At the bow of a sewer survey float one person lifts with up to 300 N on a bar across the two side rails. The rails are 50 mm wide with inner faces 208 apart, and each has an M6 thread in its top face, 142 from the centreline and 21 from the rail's bow end; a crush tube of 10 mm diameter can stand round each screw. The bar also stops the side floats' hooks, which are raised about 30 and then slid forward: their upright plates, from 154 to 158 off the centreline, then reach from 10 below the rail tops to 35 above, start 105 from the rail ends and need at least 36 of travel. It is wetted with sewage and hosed down; fifteen a year.

A hand needs a comfortable bar and the rails need a flat seat, so I take 25 mm square 6061-T6 tube with a 2 mm wall, sawn to length, drilled and anodised. The outer corners have a 2 mm radius.

Lifted in the middle, it sees 300 N x 284 mm / 4 = 21 N m. With the rounded corners the section modulus is 1268 mm³, so the stress is 17 MPa.

The length is 320 mm. Each end then reaches 160 from the centreline and covers the upright plate of the sliding hook. The bar's aft face lies 33.5 mm from the rail ends, which leaves the hooks 71.5 mm of travel.

Two 6.6 mm holes pass through both walls. The ends stay open, so a crush tube can be slid in to each hole and the M6 screw doesn't dish the walls.

CAD program (build123d, mm):

```python
"""Crossbar. The origin is in its middle, on the centreline, 12.5 above the rail tops and 21 aft of the rails' bow ends; x runs aft, z up."""

import math
from build123d import *

AFT = (1, 0, 0)
OUT = (0, 1, 0)
UP = (0, 0, 1)
SIDES = (-1, 1)
CLEAR = {3: 3.4, 4: 4.5, 5: 5.5, 6: 6.6, 8: 9, 10: 11, 12: 13}
CROSSBAR = 25
CROSSBAR_WALL = 2
CROSSBAR_R = 2
CROSSBAR_L = 320
CROSSBAR_SCREW_Y = 142


def sin(degrees):
    return math.sin(math.radians(degrees))


def tan(degrees):
    return math.tan(math.radians(degrees))


def spot(x, y, z, way=UP, across=None):
    """A place whose z points out of a hole, or up a screw's head."""
    return Location(Plane((x, y, z), x_dir=across, z_dir=way))


def raised(places, by):
    return [place * Pos(0, 0, by) for place in places]


def line_through(points, closed=False):
    """Straights through corners (x, y, z); a fourth number rounds that corner."""
    where, edges, ends = [Vector(*p[:3]) for p in points], [], []
    for k, point in enumerate(points):
        here = where[k]
        if len(point) < 4:
            ends.append((here, None, here))
            continue
        back, on = (where[k - 1] - here).normalized(), (where[(k + 1) % len(where)] - here).normalized()
        half = back.get_angle(on) / 2
        reach = point[3] / tan(half)
        ends.append((here + back * reach, here + (back + on).normalized() * (point[3] / sin(half) - point[3]), here + on * reach))
    for k, (start, middle, end) in enumerate(ends):
        if middle is not None:
            edges.append(Edge.make_three_point_arc(start, middle, end))
        following = ends[(k + 1) % len(ends)][0]
        if (closed or k + 1 < len(ends)) and (following - end).length > 1e-6:
            edges.append(Edge.make_line(end, following))
    return Wire(edges)


def outline(*points):
    """A face in XY through corners (x, y); a third number rounds that corner."""
    face = Face(line_through([(p[0], p[1], 0, *p[2:]) for p in points], closed=True))
    return face if face.normal_at().Z > 0 else -face


def oblong(x0, x1, y0, y1, radius=None):
    return outline(*[(x, y, radius) if radius else (x, y) for x, y in ((x0, y0), (x1, y0), (x1, y1), (x0, y1))])


def prism(face, axis, start, end, mode=Mode.ADD):
    """Extrudes a face along an axis. Its coordinates are (y, z) along X, (x, z) along Y and (x, y) along Z."""
    plane, way = {"X": (Plane.YZ.offset(start), AFT), "Y": (Plane.XZ.offset(-start), OUT), "Z": (Plane.XY.offset(start), UP)}[axis]
    extrude(plane * face, amount=end - start, dir=way, mode=mode)


def peg(places, diameter, depth, above=0, mode=Mode.ADD):
    with Locations(*raised(places, above)):
        Cylinder(diameter / 2, depth + above, align=(Align.CENTER, Align.CENTER, Align.MAX), mode=mode)


def hole(places, diameter, depth, above=0):
    peg(places, diameter, depth, above, Mode.SUBTRACT)


out, bore = CROSSBAR / 2, CROSSBAR / 2 - CROSSBAR_WALL
with BuildPart() as part:
    prism(oblong(-out, out, -out, out, CROSSBAR_R) - oblong(-bore, bore, -bore, bore), "Y", -CROSSBAR_L / 2, CROSSBAR_L / 2)
    hole([spot(0, s * CROSSBAR_SCREW_Y, out) for s in SIDES], CLEAR[6], CROSSBAR)

result = part.part
```
